Two blade discs hang under a robotic mower on a deck that moves 30 mm up and down from mid-height. The shield covers the blades and moves with them.

Datum: x right, y forward from the wheel axis, z up from 10 mm below the ground on which the wheels stand, at mid-height.

- Tip circles 173 mm across at z = 70, centred at (-77.5, 140) and (77.5, 230).
- A steel plate, 250 x 180 mm with 20 mm corners, centred at (0, 185), lies on top at z = 99. It carries the motors (24 mm spigots, three screws each at 26 mm radius) and two rods at (45, 145) and (-45, 225). Four M4 screws join it: (-113, 107), (113, 263), (55, 105), (-55, 265).
- Tub floor above at z = 140: the upper end stop.
- Keep clear of: tyres from x = ±167, which end at y = 111, their rims from x = ±165, which end at y = 99, an axle housing to y = 46, casters from y = 336, a trimmer line passing x = -172, and the fixed steel knife that trims this line, which reaches x = -168.
- Driver access upward at (-139, 200) and (-139, 250).
- Grass in, clippings out, stones kept in.
- 60,000 a year.

The shield must stop stones and stay stiff with a 3 mm top and a side wall of 2.7 to 2.8 mm, so it is moulded in glass-filled polypropylene, which also sheds wet grass.

Its top spans both discs, and the side wall reaches down to z = 62, 8 mm below the blades. Round the rear of the left disc the wall is an arc about that disc's own centre, 3.6 mm outside the tip circle. Beside the trimmer it steps in to x = -162, 10 mm from the line and about 6 mm from its knife.

Two mouths break the wall: 224 mm wide at the front for standing grass, and 116 mm wide behind the right disc for clippings. Both reach from z = 62 to 94, across the blades' plane, and left open they would let a struck stone fly out. So upright bars are moulded in them down to z = 62, 3 mm wide at the tip and 8 mm deep inward from the wall's outer face: 15 at the front with gaps of 11.2 mm, and seven at the rear with gaps of 11.9 mm. They stay 5 mm clear of the blades' tips, and their roots, where a blow bends them most, flare into the top. Stones small enough to pass between them remain a risk, which a throwing test must judge. The same test must show whether larger stones break the bars, and mowing wet grass whether clippings lodge between them.

Motor and rod screws pass through oversize holes so that their heads bear on the steel and not on plastic that would creep. Only the four M4 screws clamp the shield. Two 10 mm holes let the driver through.

A thin frame round the steel plate rises to z = 110. After 30 mm of lift it meets the tub's floor and is the end stop.

The model, in FreeCAD:

```python
"""Deck shield."""

import math
import FreeCAD as App
import Part
from FreeCAD import Vector

WALL = 3.0  # the top; the side wall comes out at 2.7 to 2.8
RIB_DRAFT = math.tan(math.radians(0.6))
GROUND = 10  # height of the ground on which the wheels stand
FLOOR_Z = 140
BLADE_Z, LIFT = GROUND + 60, 30
DISCS = ((-77.5, 140), (77.5, 230))
SHIELD = ((158, 66, 10), (158, 114, 0), (170.5, 128, 0), (170.5, 298, 20), (128, 330, 20), (-128, 330, 20), (-162, 298, 20), (-162, 190, 0), (-170.5, 152, 0), (-170.5, 47, 93), (-42, 47, 30), (-20, 66, 30))
SHIELD_Z, GUARD_Z, SHIELD_MOUTHS = BLADE_Z + 26, BLADE_Z - 8, ((-112, 112, 320, 350), (-4, 112, 50, 80))  # grass enters at the front, and clippings leave at the rear
BAR_WIDE, MOUTH_BARS = 3, ((15, 322, 332), (7, 64, 74))  # width at the tip; for each mouth the number of bars and their ends in y, before they are trimmed flush with the wall
CARRIER = (250, 180)
CARRIER_CORNER = 20
CUTTER_SCREW_R = 26
LIFT_AT = (0, 185)
RODS = ((45, 145), (-45, 225))
ROD_SPIGOT = (9, 2.2)
SHIELD_SCREWS = ((-113, 107), (113, 263), (55, 105), (-55, 265))
BRACKET_SCREWS = ((-186, 150), (-186, 250), (-139, 200), (-139, 250))


def ring(count, radius, start=0.0):
    return [(radius * math.cos(a := math.radians(start + 360 * k / count)), radius * math.sin(a)) for k in range(count)]


def oblong(x, y, wide, long, r):
    return [(x + wide / 2, y - long / 2, r), (x + wide / 2, y + long / 2, r), (x - wide / 2, y + long / 2, r), (x - wide / 2, y - long / 2, r)]


def contour(corners, z=0.0, inset=0.0):
    """A closed wire through corners (x, y, radius), anticlockwise, moved inward by inset."""
    edges, ends = [], []
    for k, corner in enumerate(corners):
        before, here, after = (Vector(p[0], p[1], z) for p in (corners[k - 1], corner, corners[(k + 1) % len(corners)]))
        u, v = (here - before).normalize(), (after - here).normalize()
        turn = math.atan2(u.cross(v).z, u.dot(v))
        inward = Vector(-u.y - v.y, u.x + v.x, 0).normalize()
        here = here + inward * (inset / math.cos(turn / 2))
        if not corner[2]:
            ends.append((here, None, here))
            continue
        r = max(corner[2] - math.copysign(1, turn) * inset, 0.5)
        leg, rise = r * abs(math.tan(turn / 2)), r * (1 / math.cos(turn / 2) - 1)
        ends.append((here - u * leg, here + inward * math.copysign(rise, turn), here + v * leg))
    for (a, middle, b), following in zip(ends, ends[1:] + ends[:1]):
        if middle is not None:
            edges.append(Part.Arc(a, middle, b).toShape())
        edges.append(Part.LineSegment(b, following[0]).toShape())
    return Part.Wire(edges)


def stack(corners, levels):
    """A solid through one outline at levels (height, inset)."""
    return Part.makeLoft([contour(corners, z, inset) for z, inset in levels], True, True)


def drafted(corners, root, tip, inset, draft):
    """A solid that narrows from its root to its tip."""
    return stack(corners, [(root, inset), (tip, inset + abs(tip - root) * draft)])


def cutter_screws():
    return [(x + u, y + v) for x, y in DISCS for u, v in ring(3, CUTTER_SCREW_R, 90)]


def deck_holes(motor=4.5, rod=ROD_SPIGOT[0] + 0.1):
    """Places and diameters of the holes at the blade motors, their screws, the guide rods and the shield's screws. The defaults are the steel plate's; the shield has wider ones for screw heads and washers."""
    return [(*p, d) for places, d in ((DISCS, 24.2), (cutter_screws(), motor), (RODS, rod), (SHIELD_SCREWS, 4.5)) for p in places]


top = SHIELD_Z + WALL
outside = stack(SHIELD, [(GUARD_Z, 0), (top - 3, 0.5), (top, 3)])
hollow = stack(SHIELD, [(GUARD_Z - 2, WALL - 0.3), (SHIELD_Z - 1.5, WALL + 0.3), (SHIELD_Z, WALL + 1.8)])
mouths = []
for x0, x1, y0, y1 in SHIELD_MOUTHS:
    outline = [(x0, GUARD_Z - 2), (x1, GUARD_Z - 2), (x1 - 2, SHIELD_Z - 2), (x0 + 2, SHIELD_Z - 2), (x0, GUARD_Z - 2)]
    face = Part.Face(Part.makePolygon([Vector(x, y0, z) for x, z in outline]))
    mouths.append(face.extrude(Vector(0, y1 - y0, 0)))

# upright bars that keep stones in, evenly spaced across each mouth; their roots flare into the top
bars = []
for (x0, x1, *_), (count, y0, y1) in zip(SHIELD_MOUTHS, MOUTH_BARS):
    pitch = (x1 - x0 + BAR_WIDE) / (count + 1)
    for k in range(1, count + 1):
        bar = oblong(x0 - BAR_WIDE / 2 + k * pitch, (y0 + y1) / 2, BAR_WIDE, y1 - y0, 0)
        bars.append(stack(bar, [(GUARD_Z, 0), (SHIELD_Z - 1.5, -0.35), (SHIELD_Z + 1, -2.85)]))

# the bars are left standing where the hollow and the mouths are cut away
shield = outside.cut(hollow.fuse(mouths).cut(bars))

# the frame round the carrier, which also stops the lift
frame = oblong(*LIFT_AT, CARRIER[0] + 1, CARRIER[1] + 1, CARRIER_CORNER)
rib = drafted(frame, top - 1, FLOOR_Z - LIFT, -2.3, RIB_DRAFT).cut(drafted(frame, FLOOR_Z - LIFT + 1, top - 2, -0.3, RIB_DRAFT))
shield = shield.fuse(rib)

# the heads of the motors' and rods' screws bear on the steel carrier; two holes let a driver reach the trimmer's bracket
holes = [Part.makeCylinder(d / 2, WALL + 2, Vector(x, y, SHIELD_Z - 1))
         for x, y, d in [*deck_holes(9.5, 13.5), *((*p, 10) for p in BRACKET_SCREWS[2:])]]

result = shield.cut(holes)
Part.show(result)
```
